- Two of these stand on the back of a robot's lift slider and stop it at both ends of its travel; 240 a year.
- Each meets one crushable tube above and one below, both on one vertical axis, 61 mm behind the slider's back face. The tubes are 34 mm in diameter and must be covered fully.
- The tubes' facing ends are 520 mm apart, and the slider has 460 mm of free travel between them.
- A tube crushes at 30 kN. The dog must stay where it is, undamaged, when the tube is renewed.
- The slider is a steel plate 29 mm thick, and can be drilled.
- A rail carriage's flank runs 23 mm outboard of the tubes' axis.

Free travel and tube spacing fix the length: 520 − 460 = 60 mm between the two striking faces. A plain block does the job, so it is sawn from S355 flat bar, and only the seat is faced.

It stands 80 mm off the slider, since the tube's far edge is at 61 + 17 = 78 mm. It is 44 mm wide, which covers the tube by 5 mm each side and leaves 1 mm to the carriage.

The blow tries to tip it with 30 kN × 61 mm = 1.8 kN m. Two M16 threads in the seat, 27 mm deep, take screws from the slider's front. At about 100 kN each they hold the seat shut up to 200 kN × 60 mm / 6 = 2 kN m. Friction alone gives about 28 kN, just short of the 30 kN of sliding, so two reamed 10 mm holes take pins, set 24 mm apart across the travel.

The part in CadQuery (millimetres):

```python
"""Lift dog. The seat, on the slider's back face, is z = 0, and Z points to the slider's front; X is vertical, along the travel, from the block's middle."""

import cadquery as cq

PITCH = 2  # M16

LIFT_DOG = (-68, -8)
DOG_W = 44
DOG_H = 80
DOG_BOLTS, DOG_DOWELS = [(-15, 0), (15, 0)], [(0, -12), (0, 12)]

result = (
    cq.Workplane("XY")
    .rect(LIFT_DOG[1] - LIFT_DOG[0], DOG_W)
    .extrude(-DOG_H)
    # tapped M16, 27 deep, with the core drilled on
    .pushPoints(DOG_BOLTS)
    .hole(16, 27)
    .pushPoints(DOG_BOLTS)
    .hole(16 - PITCH, 27 + 3 * PITCH)
    # reamed 10, 14 deep, with the pilot drilled on
    .pushPoints(DOG_DOWELS)
    .hole(10, 14)
    .pushPoints(DOG_DOWELS)
    .hole(10 - 2 * 0.1, 14 + 0.6)
)
```
